One washer is wanted for three kinds of shaft end in a motion simulator, so that the store keeps a single part. Each shaft has an M10 thread in its end.

- A gear on a 30 mm shaft: the washer lies in a recess 42 mm across and 15 mm deep, together with a screw head 5.5 mm high. The shaft ends 1 mm below the floor of the recess, and a key takes the gear's torque.
- Two hinge pins of 20 mm: each ends 0.3 mm inside a lug with a rounded head 40 mm wide, and the washer bears on the lug.
- Two guide shafts of 30 mm, with 1 mm chamfers: the washer holds a rubber buffer, 29 mm inside and 44 mm outside, and passes through a 56 mm hole. Runaway drives can press 7.5 kN on it.
- Indoors; the assembly turns upside down.
- 60 a year.

The 42 mm recess and the 40 mm lug settle the diameter at 40 mm. That overlaps a 30 mm shaft by 5 mm all round, enough to clamp the gear and to back the buffer.

In service the buffer sets the strength. It pushes the washer away from the shaft, so only the screw's head holds it. 7.5 kN round that head, 17.5 mm across, is 136 N per mm. With the push in the middle of the 5 mm overlap, 8.75 mm out, a 6.35 mm plate sees about 178 MPa, so mild steel with a yield strength of 235 MPa will do. With the screw head it stands 11.9 mm high, inside the 15 mm recess.

The gear's screw must not be tightened fully. There the washer spans the gap over the shaft's end, 6.25 mm from the head's edge to the edge of the gear's bore. An M10 screw of class 8.8 at full torque pulls about 27 kN, which makes about 457 MPa and would dish the washer. Tighten this one to 15 N m, with thread locker: it then pulls about 7.5 kN, and the plate sees about 127 MPa. That is enough, as the screw only keeps the gear from sliding off.

It's a laser-cut disc with an 11 mm clearance hole, zinc plated. Both faces are alike, so it can't go on the wrong way round.

The model, in build123d:

```python
"""End washer."""

from build123d import *

PLATE_6 = 6.35
CLEAR = {3: 3.4, 4: 4.5, 5: 5.5, 6: 6.6, 8: 9, 10: 11, 12: 13.5}
WASHER_D = 40
BOTTOM = (Align.CENTER, Align.CENTER, Align.MIN)


def drill(places, d, depth=None, frame=Location()):
    """Holes in the piece at hand, depth to either side of each place; frame is where that piece stands."""
    with Locations(*[frame.inverse() * place if isinstance(place, Location) else Pos(*place) for place in places]):
        Cylinder(d / 2, 2 * (depth or 60), mode=Mode.SUBTRACT)


with BuildPart() as part:
    Cylinder(WASHER_D / 2, PLATE_6, align=BOTTOM)
    drill([(0, 0)], CLEAR[10])

result = part.part
```
